- The ball of a joint by which a suction head hangs from a tube. The head may tilt 10 degrees each way but must not turn on the ball. 150 a year.
- Datum: the ball's centre. The socket is made for a 45 mm radius. A bronze ring holds the ball from 7 to 20 mm above the centre, and an O-ring of 78 × 3 mm seals on it about 22 mm below.
- The tube comes from above with an M56 × 1.5 thread and ends 8 mm below the centre. A collar is jammed on the ball's top. Air passes through the tube.
- A fixed 6 mm key points inward at centre height; its tip is 39.5 mm from the centre.
- An M6 dog-point screw, opposite the key, must lock ball and tube.
- Load: 570 N hanging. Dust outside, suction inside.

Bronze and an O-ring both rub on the ball, so it needs a hard, smooth surface more than strength: 570 N on the bronze ring is only about 0.5 MPa. I turn it from S235 and chrome it, with the threads masked.

The sphere is cut off 32 mm above and 34 mm below the centre. At 10 degrees of tilt, ring and O-ring still lie on it. The M56 × 1.5 thread goes right through, so the air has a clear way, and 40 mm of it engages the tube.

The key runs in an upright slot, 6.35 mm wide with a floor at 35 mm radius. Tilting moves the ball's surface 45 × sin 10° = 7.8 mm past the key; the slot allows 8.5 mm each way. It stops the ball from turning, ends above the O-ring, and leaves 7 mm of wall to the thread.

Opposite, an M6 hole leads through to the bore for the lock screw.

The model, in FreeCAD:

```python
"""Wrist ball. The socket's key runs in its slot, so that it only tilts. Opposite, a lock screw pins it to the tube."""

import math
import FreeCAD as App
import Part
from FreeCAD import Vector

WRIST_THREAD = (56, 1.5)
BALL_R = 45
BALL_TOP = 32
BALL_LOW = -34
KEY_SLOT = (17, 6.35, 35)


def latitude(radius, z):
    return math.degrees(math.asin(z / radius))


length, width, floor = KEY_SLOT
ball = Part.makeSphere(BALL_R, Vector(0, 0, 0), Vector(0, 0, 1),
                       latitude(BALL_R, BALL_LOW), latitude(BALL_R, BALL_TOP), 360)
bore = Part.makeCylinder(WRIST_THREAD[0] / 2, BALL_TOP - BALL_LOW + 2, Vector(0, 0, BALL_LOW - 1))

# Key slot, upright on the +y side
r, h = width / 2, length / 2
a, b = Vector(r, floor, -h), Vector(r, floor, h)
c, d = Vector(-r, floor, h), Vector(-r, floor, -h)
outline = Part.Wire([
    Part.LineSegment(a, b).toShape(),
    Part.Arc(b, Vector(0, floor, h + r), c).toShape(),
    Part.LineSegment(c, d).toShape(),
    Part.Arc(d, Vector(0, floor, -h - r), a).toShape(),
])
slot = Part.Face(outline).extrude(Vector(0, BALL_R - floor + 1, 0))

# Lock screw hole, through the wall on the -y side
screw = Part.makeCylinder(6 / 2, BALL_R / 2, Vector(0, -BALL_R - 1, 0), Vector(0, 1, 0))

result = ball.cut(bore).cut(slot).cut(screw).removeSplitter()
Part.show(result)
```
